- Ties the two side rails of a belt infeed together and carries the eight slide bars under its belts.
- The rails are 80 mm high, with inner faces 2,770 mm apart. Heights count from their centre line.
- The slide bars rest on this piece with their undersides at +34 mm.
- The belts return underneath, with their upper face at -60 mm.
- Two such pieces share the load. Each takes about 200 N from bars, belts and board, spread along its length.
- Sag under this load and its own weight: 2 mm at most, or the belts lose their flat bed.
- Dry hall, paper dust. Need: 120 a year.

Sag over 2,770 mm decides the section. I take S235 rectangular tube, 40 x 60 x 3, set on edge, sawn square and welded between the rails.

It weighs about 12 kg, so it carries some 320 N in all. With I = 0.25 million mm⁴ and ends taken as hinged, it sags 5 x 320 x 2,770³ / (384 x 210,000 x 250,000) = 1.7 mm. A 40 x 40 x 3 tube has well under half that stiffness and would sag about 4 mm.

With its top at +34 mm the underside lies at -26 mm, 34 mm clear of the returning belts. Top and bottom also stay within the rails' height, so both ends can be welded all round. There are no holes: the slide bars are welded on top. Paint is enough indoors.

The part in CadQuery (millimetres):

```python
"""Infeed cross tube. It runs along z from rail to rail and y points up; y = 0 is the tube's middle, 4 mm above the rails' centre line."""

import cadquery as cq

PLATE_T = 10
SIDE_RAIL = (60, 120, 5)
UPPER_Y = 1485
RAIL_GAP = 20
TROLLEY_IN = UPPER_Y - SIDE_RAIL[0] / 2 - RAIL_GAP - PLATE_T
INFEED_RAIL = (40, 80, 3)
INFEED_IN = TROLLEY_IN - INFEED_RAIL[0]
INFEED_CROSS = (40, 60, 3)


def hollow(w, h, wall):
    """The section of a cold-formed rectangular tube."""
    inner = cq.Sketch().rect(w - 2 * wall, h - 2 * wall).vertices().fillet(wall).reset()
    return cq.Sketch().rect(w, h).vertices().fillet(2 * wall).reset().face(inner, mode="s")


section = INFEED_CROSS
length = 2 * INFEED_IN

result = cq.Workplane("XY").placeSketch(hollow(*section)).extrude(length)
```
